The control antenna of a quadcopter is a T-shaped dipole, 145 mm across, that lies crosswise behind the tail. Design what holds it there. It must survive crashes, and the owner should be able to change the dipole without tools.

Measure from the midpoint between two round posts, on the lower deck's top face. The posts stand 21 mm apart, 25 mm high between two decks, and are 5.8 mm across at their ends. The upper deck goes on last. The dipole's axis is 15.3 mm behind the posts and 5.5 mm up. Its barrel is 9 mm across and reaches 11.3 mm to each side; beyond it, necks 4.5 mm across run to 17.5 mm. Its lead runs forward from the middle of the barrel and between the posts, in a relief 4 mm across that ends 9 mm ahead of the axis. Below the dipole is open air, as the deck ends 4.5 mm behind the posts. A transmitter starts 5 mm ahead of them.

The antenna weighs 3.5 g. 3,000 a year.

Something that bends in a crash and springs back suits this job, so I mould it in TPU. The same softness gives a snap fit, and lets the keyholes strip off their cores.

Two sleeves slide over the posts before the upper deck closes, and fill the 25 mm between the decks, so no screws are needed. Their bores taper from 6.2 mm at the foot, for an easy start, to 5.74 mm at the top, for a snug end. A floor 3 mm thick and a yoke 8 mm high join the sleeves and keep them upright.

Two ears run back, from 11.5 to 17 mm off centre, so they grip the necks and hold the barrel between them. The dipole is pushed up from below: a 4.8 mm mouth narrows to a 3 mm throat under a 4.5 mm seat. It goes in with the lead's relief pointing up, since the floor would catch the last 3.2 mm of it if it pointed forward. Once the necks are seated, the dipole is turned until the relief lies forward, 0.5 mm above the floor. Behind the seat the jaw is 4.5 mm thick. The outsides of the sleeves, the sides of the ears and the yoke have 0.75 degrees of draft, and the bores 0.53. The floor's edges have none, but they are only 3 mm high, and TPU is soft enough to let go there.

CAD program (FreeCAD, mm):

```python
"""Dipole holder."""

import math
import FreeCAD as App
import Part
from FreeCAD import Vector

BOTTOM_T = 3
BUTTON_H = 1.65
DECK_GAP = 25
BOTTOM_Z = BUTTON_H
ARM_Z = BOTTOM_Z + BOTTOM_T
TAIL_POST = (10.5, -89)
POST_D = 5.8
DIPOLE_AT = (0, -104.3, ARM_Z + 5.5)
DIPOLE_NECK_D = 4.5
SLEEVE_D, FLOOR_T, EAR_X, EAR_R = 9, 3, (11.5, 17), 5.2
EAR_THROAT, EAR_MOUTH, EAR_JAW = 3, 4.8, 4.5
YOKE_T, YOKE_H = 3, 8
DRAFT = 0.75


def rounded(corners):
    """A flat wire through corners (x, y, radius)."""
    arcs = []
    for before, (x, y, r), after in zip(corners[-1:] + corners[:-1], corners, corners[1:] + corners[:1]):
        at = Vector(x, y, 0)
        a, b = ((Vector(p[0], p[1], 0) - at).normalize() for p in (before, after))
        half = math.acos(a.dot(b)) / 2
        arcs.append((at + a * (r / math.tan(half)), at + (a + b).normalize() * (r / math.sin(half) - r), at + b * (r / math.tan(half)), r))
    edges = []
    for (start, middle, end, r), following in zip(arcs, arcs[1:] + arcs[:1]):
        if r:
            edges.append(Part.Arc(start, middle, end).toShape())
        edges.append(Part.LineSegment(end, following[0]).toShape())
    return Part.Wire(edges)


def inset(corners, d):
    """Clockwise corners (x, y, radius), moved inwards by d."""
    moved = []
    for before, (x, y, r), after in zip(corners[-1:] + corners[:-1], corners, corners[1:] + corners[:1]):
        at = Vector(x, y, 0)
        a = (at - Vector(before[0], before[1], 0)).normalize()
        b = (Vector(after[0], after[1], 0) - at).normalize()
        na, nb = Vector(a.y, -a.x, 0), Vector(b.y, -b.x, 0)
        p = at + (na + nb) * (d / (1 + na.dot(nb)))
        moved.append((p.x, p.y, r + math.copysign(d, a.cross(b).z) if r else 0))
    return moved


def drafted(corners, height):
    """A solid on clockwise corners that narrows upwards by DRAFT."""
    low = rounded(corners)
    high = rounded(inset(corners, height * math.tan(math.radians(DRAFT))))
    high.translate(Vector(0, 0, height))
    return Part.makeLoft([low, high], True, True)


DIPOLE_Y, DIPOLE_Z = DIPOLE_AT[1] - TAIL_POST[1], DIPOLE_AT[2] - ARM_Z
EAR_BACK = DIPOLE_Y - DIPOLE_NECK_D / 2 - EAR_JAW


def holder_body():
    slope, top = math.tan(math.radians(DRAFT)), DIPOLE_Z + EAR_R
    ear = [(0, 0, 0), (0, top - 2.5, 0), (DIPOLE_Y + 2, top, 10), (EAR_BACK + 0.2, top, 5.5), (EAR_BACK, FLOOR_T, 0), (EAR_BACK + 2, 0, 0)]
    inner, outer = EAR_X
    plan = [(TAIL_POST[0] - 1, -1, 0), (TAIL_POST[0] + SLEEVE_D / 2 - 0.5, -1, 0), (outer, -9, 5), (outer, -30, 0), (inner, -30, 0), (inner, -9, 3)]

    # The ear's outline stands in the YZ plane
    side = Part.Face(rounded(ear)).extrude(Vector(0, 0, outer + 1))
    side.Placement = App.Placement(Vector(0, 0, 0), App.Rotation(Vector(1, 1, 1), 120))
    arm = side.common(drafted(plan, top + 1))

    parts = [arm.mirror(Vector(0, 0, 0), Vector(1, 0, 0))]
    parts.append(Part.makeBox(2 * inner + 2, 7, FLOOR_T, Vector(-inner - 1, -9.5, 0)))
    for x in (-TAIL_POST[0], TAIL_POST[0]):
        parts.append(Part.makeCone(SLEEVE_D / 2, SLEEVE_D / 2 - DECK_GAP * slope, DECK_GAP, Vector(x, 0, 0)))
    x, y = TAIL_POST[0], YOKE_T / 2
    yoke = drafted([(-x, -y, 0), (-x, y, 0), (x, y, 0), (x, -y, 0)], YOKE_H)
    yoke.translate(Vector(0, 0, DECK_GAP - YOKE_H))
    parts.append(yoke)
    return arm.multiFuse(parts).removeSplitter()


def holder_cores():
    """The sleeves' bores, and the keyholes that the dipole snaps into from below."""
    reach = EAR_X[1] + 1
    neck_r, throat = DIPOLE_NECK_D / 2, EAR_THROAT / 2
    neck_z = DIPOLE_Z - math.sqrt(neck_r**2 - throat**2)
    outline = [(-throat, neck_z), (-throat, DIPOLE_Z - neck_r), (-EAR_MOUTH / 2, 0), (EAR_MOUTH / 2, 0), (throat, DIPOLE_Z - neck_r), (throat, neck_z)]
    points = [Vector(-reach, DIPOLE_Y + y, z) for y, z in outline]
    neck = Part.Arc(points[-1], Vector(-reach, DIPOLE_Y, DIPOLE_Z + neck_r), points[0]).toShape()
    keyhole = Part.Face(Part.Wire(Part.makePolygon(points).Edges + [neck]))
    cores = [keyhole.extrude(Vector(2 * reach, 0, 0))]
    for x in (-TAIL_POST[0], TAIL_POST[0]):
        cores.append(Part.makeCone(POST_D / 2 + 0.2, POST_D / 2 - 0.03, DECK_GAP, Vector(x, 0, 0)))
    return cores


holder = holder_body()
for core in holder_cores():
    holder = holder.cut(core)

result = holder.removeSplitter()
Part.show(result)
```
